Between a 3 mm steel shaft and the polypropylene turntable of a treat toy, this part must drive the turntable, let it slip at about 27 mN m when a treat wedges, and let an owner pull it off upward by hand. Heights count from the top of the shaft's bush: the shaft is knurled to 3.15 mm from 0.8 to 6.7 mm, and the turntable rests at 9.2. Its skirt hangs round the shaft with a bore of 8.5 mm radius and 24 flutes, 0.55 mm deep, which close in a ramp at height 0.3. Seen from above, a freewheel drives the shaft anticlockwise and lets it run ahead. Grease may get in; 100,000 a year.

A friction clutch would change with every trace of grease, so I drive by shape. Two curved spring arms end in nibs that sit in the skirt's flutes, and click over when the turntable is held.

Acetal springs back well and moulds with the arms in one piece. Each arm is 1.25 mm thick and 3.5 mm high. Its nib reaches 9.0 mm radius, so it must give about 0.5 mm to pass a flute, a strain near 1%. Flanks at 45 degrees let it ride out. The slip torque is to be confirmed on samples.

The same nibs rest above the ramp at the flutes' lower end and hold the turntable down until it is pulled. At each arm's root a shoe of 8.4 mm radius spans two flutes and keeps the turntable central.

A 6.6 mm hub, from 0.4 to 9.2 mm, carries its weight. The 3.0 mm bore is pressed on the knurl.

CAD program (build123d, mm):

```python
"""Drive hub. Pressed on the shaft. The nibs of its two spring arms snap into the rotor's flutes: they drive it, hold it down, and click over if it is stopped.
Turned forward by hand, the rotor takes the hub along, and the freewheel gives way.
The rotor is the turntable. The top of the shaft's bush, from which the brief counts heights, is at Z = 73.3 here."""

import math
from build123d import *

THIN = 1.5  # of the inner mouldings
FINE_DRAFT = 0.6
PLAY, LEAD_IN = 0.2, 0.3
SHAFT_D = 3
PAWL_SPOKE = 2.6
ROTOR_CONE = [(18, 71.5), (4.5, 84)]  # r, z
DRIVE_HUB_Z, DRIVE_HUB_D = (73.7, ROTOR_CONE[1][1] - THIN), 6.6
CLUTCH_R, CLUTCH_T, CLUTCH_H, CLUTCH_AT, CLUTCH_ARC = 7.75, 1.25, 3.5, -20, 100  # two arms slip at 27 mN m dry and 24 greasy
SKIRT_R = 8.5
FLUTES = 24
FLUTE_DEEP = 0.55
NIB_LAND = 0.5
UP = (0, 0, 1)
THROUGH = 70  # a length that passes right through a piece


def tan(degrees):
    return math.tan(math.radians(degrees))


def polar(r, degrees, centre=(0, 0)):
    return centre[0] + r * math.cos(math.radians(degrees)), centre[1] + r * math.sin(math.radians(degrees))


def turned(point, degrees, centre=(0, 0)):
    return polar(point[1], degrees + 90, polar(point[0], degrees, centre))


def post(base, way, length, d, draft=0.0):
    """A round boss or hole, d across at its base. Draft narrows it along the way."""
    plane = Plane(base, z_dir=way)
    return Solid.make_cone(d / 2, d / 2 - length * tan(draft), length, plane) if draft else Solid.make_cylinder(d / 2, length, plane)


def lead_in(base, way, d):
    """The chamfer at the mouth of a bore."""
    return post(base, way, 2 * LEAD_IN, d + 2 * LEAD_IN, 45)


def facing_up(sketch):
    face = sketch.face()
    return face if face.normal_at().Z > 0 else -face


def outline(corners, inset=0.0):
    """A face through corners (x, y, radius), drawn in by inset."""
    with BuildSketch() as sketch:
        with BuildLine():
            Polyline([c[:2] for c in corners], close=True)
        make_face()
        for x, y, radius in corners:
            if radius:
                fillet(sketch.vertices().sort_by_distance((x, y, 0))[0], radius)
        if inset:
            offset(amount=-inset, kind=Kind.INTERSECTION)
    return facing_up(sketch)


def ring_sector(r0, r1, start, end, centre=(0, 0)):
    with BuildSketch() as sketch:
        with BuildLine():
            CenterArc(centre, r1, start, end - start)
            CenterArc(centre, r0, start, end - start)
            Line(polar(r0, start, centre), polar(r1, start, centre))
            Line(polar(r0, end, centre), polar(r1, end, centre))
        make_face()
    return facing_up(sketch)


def nib(r, high, angle):
    """A tooth with flanks at 45 degrees, which stands high above radius r; a sketch."""
    root = high + LEAD_IN
    corners = [(r - LEAD_IN, -NIB_LAND / 2 - root), (r + high, -NIB_LAND / 2), (r + high, NIB_LAND / 2), (r - LEAD_IN, NIB_LAND / 2 + root)]
    return outline([(*turned(corner, angle), 0) for corner in corners])


low, high = DRIVE_HUB_Z
with BuildSketch() as arm:
    add(ring_sector(CLUTCH_R - CLUTCH_T, CLUTCH_R, -CLUTCH_ARC - 18, 0))
    add(nib(CLUTCH_R - LEAD_IN, SKIRT_R + FLUTE_DEEP - CLUTCH_R + LEAD_IN - 0.05, -CLUTCH_ARC))
    # a shoe that spans two flutes and centres the rotor
    add(ring_sector(CLUTCH_R - CLUTCH_T, SKIRT_R - PLAY / 2, -5, 2 * 360 / FLUTES - 5))
with BuildPart() as part:
    with BuildSketch(Plane.XY.offset(low)):
        Circle(CLUTCH_R)
        Rectangle(THROUGH, PAWL_SPOKE, rotation=CLUTCH_AT, mode=Mode.INTERSECT)
        with PolarLocations(0, 2, start_angle=CLUTCH_AT):
            add(arm.sketch)
    extrude(amount=CLUTCH_H)
    add(post((0, 0, low), UP, high - low, DRIVE_HUB_D, FINE_DRAFT))
    add([post((0, 0, low), UP, high - low, SHAFT_D), lead_in((0, 0, low), UP, SHAFT_D)], mode=Mode.SUBTRACT)

result = part.part
```
